- Sets by hand how tightly two felts hold a hi-hat cymbal. Each clutch has two on one thread: the lower presses on the felt, the upper locks it.
- Thread: 7/16-20 UNF on a chromed steel tube.
- Felt: 24.6 mm across with an 11.2 mm hole; its upper face is the datum.
- The lever's underside is 21 mm above datum. The pair must fit between and keep at least 8 mm of travel.
- Pedal strokes push up on the lower nut with 300 N.
- Fingers must hold one nut while turning the other, without tools.
- Light weight matters, as the clutch rides on a moving rod.
- 12,000 a year.

Two nuts must be turned against each other in a short space, so each has a disc to grip and a narrower collar. Set collar to collar, the discs stand 5.8 mm apart and fingers reach both rims.

The disc is 23 mm across and 3 mm thick, just inside the felt's edge. The collar is 16.6 mm across and brings the height to 5.9 mm. The pair takes 11.8 mm of the 21 mm and leaves over 9 mm of travel.

Aluminium 6061-T6 keeps each nut near 3.5 g. At 12,000 a year the 64-tooth knurl is extruded along the bar, and each nut is then turned, tapped and parted off. Countersinks of 11.8 mm at both mouths start the thread cleanly, and chamfers take the sharp ends off the knurl.

The model, in CadQuery:

```python
"""Knurled nut."""

import cadquery as cq

UNF_D = 11.11
MOUTH = 11.8  # the countersink of the 7/16 threads
NUT_D, NUT_DISC, NUT_H, COLLAR_D, NUT_CHAMFER, NUT_TEETH = 23, 3, 5.9, 16.6, 0.4, 64


def turned(*points):
    """A revolve about z from its (radius, z) corners."""
    return cq.Workplane("XZ").polyline(points).close().revolve(360, (0, 0, 0), (0, 1, 0))


def knurl(d, teeth, height):
    """The grooves of a straight knurl."""
    depth = d / teeth
    groove = (
        cq.Workplane("XY")
        .polyline([(-depth, 0), (0.05, -depth - 0.05), (0.05, depth + 0.05)])
        .close()
        .extrude(height)
        .val()
    )
    return (
        cq.Workplane("XY")
        .polarArray(d / 2, 0, 360, teeth)
        .eachpoint(lambda loc: groove.moved(loc), useLocalCoordinates=True)
    )


r, c = NUT_D / 2, NUT_CHAMFER
nut = (
    turned(
        (0, 0),
        (r - c, 0),
        (r, c),
        (r, NUT_DISC - c),
        (r - c, NUT_DISC),
        (COLLAR_D / 2, NUT_DISC),
        (COLLAR_D / 2, NUT_H - 0.2),
        (COLLAR_D / 2 - 0.2, NUT_H),
        (0, NUT_H),
    )
    .cut(knurl(NUT_D, NUT_TEETH, NUT_DISC))
    .faces("<Z")
    .workplane(origin=(0, 0, 0))
    .cskHole(UNF_D, MOUTH, 90)
    .faces(">Z")
    .workplane(origin=(0, 0, NUT_H))
    .cskHole(UNF_D, MOUTH, 90)
)

result = nut
```
